- Backs an upright extinguisher on a moving robot, so that it neither leans nor rattles.
- Datum: the cylinder's axis.
- Cylinder: 130 mm in diameter, with a 2 mm rubber pad between it and the part.
- Behind it: a flat wall, its face 85.6 mm from the axis, with 4.5 mm screw holes at x = 3 and 24 mm, level with the part's middle.
- A 24 × 1.5 mm strap goes round the cylinder and must be held at the right height by the part, in one of its two places.
- Loads: squeezing the lever can push the cylinder back with about 45 N; braking on a 1 in 12 ramp pulls 15 N on the strap.
- Two per robot, 10 a year.

The gap between pad and wall is 18.6 mm at its narrowest, so a solid block fills it. It is 60 mm wide and 38 mm high, hollowed to a 67 mm radius, which is the cylinder plus its pad. The width gives the cylinder a cradle that also locates it sideways.

The strap passes through a tunnel 26 mm high and 2.5 mm deep. This keeps it at its height when it is open, and 5 mm of plastic remains in front of it at the centre. Behind it, two M4 inserts sit in 8 mm deep holes, which stop 3 mm short of the tunnel.

At ten a year a print is enough, and the loads are small for PETG. The block is printed with the cylinder's axis upright. The tunnel's roof is then a bridge of only 2.5 mm, against 26 mm if the block lay on its back. The strap's pull bends the plastic in front of the tunnel across the layers, but 15 N at the middle of its 26 mm height makes only (15 × 26 / 4) / (60 × 5² / 6) = 0.4 MPa, which the bond between PETG layers bears many times over.

The model, in CadQuery:

```python
"""Saddle. Backs the cylinder, whose axis is z; the strap runs through its tunnel."""

import cadquery as cq

STAND_BACK = 88
WALL = 2.4
BACK_IN = STAND_BACK - WALL
PAD_T = 2
SADDLE_W = 60
SADDLE_H = 38
SADDLE_LIP = 72
SADDLE_SCREWS = (3, 24)
STRAP_W, STRAP_T = 24, 1.5
BOTTLE_D = 130

FRONT = BOTTLE_D / 2 - 3

saddle = cq.Workplane("XY", origin=(0, FRONT, 0)).box(
    SADDLE_W, BACK_IN - FRONT, SADDLE_H, centered=(True, False, True)
)
saddle = saddle.cut(cq.Workplane("XY").cylinder(SADDLE_H, BOTTLE_D / 2 + PAD_T))

tunnel = cq.Workplane("XY", origin=(0, SADDLE_LIP, 0)).box(
    2 * SADDLE_W, STRAP_T + 1, STRAP_W + 2, centered=(True, False, True)
)
saddle = saddle.cut(tunnel)

# Holes from their mouths along -y, with a lead-in.
bores = (
    cq.Workplane("XZ", origin=(0, BACK_IN, 0))
    .pushPoints([(x, 0) for x in SADDLE_SCREWS])
    .circle(5 / 2)
    .extrude(8)
)
saddle = saddle.cut(bores).faces(">Y").edges("%CIRCLE").chamfer(0.3)

result = saddle
```
